Both wooden handles of a hand plane are clamped down by a nut on the end of a steel rod. One design should serve both, so the number is 8,000 a year.

Datum is the shoulder in the wood on which the nut bears. The counterbore above it is 11.1 mm across. The through-hole below is 6 mm in one handle and 7.9 mm in the other. The rod is threaded 7/32-20 (5.56 mm) and stands 7.2 mm above the datum when new. Wood shrinks, so the nut must be able to follow it down by about 2 mm. In the front handle the wood ends 13.9 mm above the datum, and the nut should finish level with it.

The rod pulls with up to 330 N, in the handle with the 6 mm hole. The nut's top is in view and under the palm, and is turned with a flat screwdriver.

The nut shows and is touched all day, so it is brass, which doesn't rust, turned from bar and polished. A blind hole keeps its top closed under the palm.

I make it 10.9 mm across, to slide in the 11.1 mm counterbore with as much bearing on the wood as possible. Allowing for the 0.4 mm chamfer, it bears on 52 mm² around a 6 mm hole. The 330 N then presses with 6.3 MPa, which dense hardwood stands across the grain.

The thread is 9.2 mm deep. The rod fills 7.2 mm at first, about 1.3 diameters, and the last 2 mm is there for shrinkage.

The side is 13.9 mm high, level with the wood, and a 0.6 mm dome takes the total to 14.5 mm. The screwdriver slot is 1.2 mm wide and 1.4 mm deep. About 1.1 mm of brass remains between its floor and the point of the drilled hole.

CAD program (FreeCAD, mm):

```python
"""Barrel nut."""

from math import radians, sqrt, tan

import FreeCAD as App
import Part
from FreeCAD import Vector

THREAD_D, THREAD_DRILL = 5.56, 4.3  # 7/32-20
DRILL_POINT = 140
TAP_LEAD = 2
EDGE_BREAK = 0.4
NUT_D, NUT_L, NUT_DOME, NUT_TAP = 10.9, 14.5, 0.6, 9.2
DRIVE_W = 1.2
DRIVE_DEPTH = 1.4


def tapped(d, drill, depth):
    """The room of a blind tapped hole that goes up from z = 0."""
    r, core, floor = d / 2, drill / 2, depth + TAP_LEAD
    profile = Part.makePolygon([
        Vector(0, 0, -1),
        Vector(r, 0, -1),
        Vector(r, 0, depth),
        Vector(core, 0, depth),
        Vector(core, 0, floor),
        Vector(0, 0, floor + core / tan(radians(DRILL_POINT / 2))),
        Vector(0, 0, -1),
    ])
    return Part.Face(profile).revolve(Vector(0, 0, 0), Vector(0, 0, 1), 360)


def dome_radius(d, rise):
    return (d * d / 4 + rise * rise) / (2 * rise)


dome_r = dome_radius(NUT_D, NUT_DOME)
dome_mid = Vector(NUT_D / 4, 0, NUT_L - dome_r + sqrt(dome_r**2 - (NUT_D / 4) ** 2))

top = Vector(0, 0, NUT_L)
rim = Vector(NUT_D / 2, 0, NUT_L - NUT_DOME)
sides = Part.makePolygon([
    top,
    Vector(0, 0, 0),
    Vector(NUT_D / 2 - EDGE_BREAK, 0, 0),
    Vector(NUT_D / 2, 0, EDGE_BREAK),
    rim,
])
dome = Part.Arc(rim, dome_mid, top).toShape()
profile = Part.Wire(sides.Edges + [dome])
nut = Part.Face(profile).revolve(Vector(0, 0, 0), Vector(0, 0, 1), 360)

# screwdriver slot
slot = Part.makeBox(30, DRIVE_W, DRIVE_DEPTH, Vector(-15, -DRIVE_W / 2, NUT_L - DRIVE_DEPTH))

result = nut.cut(slot).cut(tapped(THREAD_D, THREAD_DRILL, NUT_TAP))
Part.show(result)
```
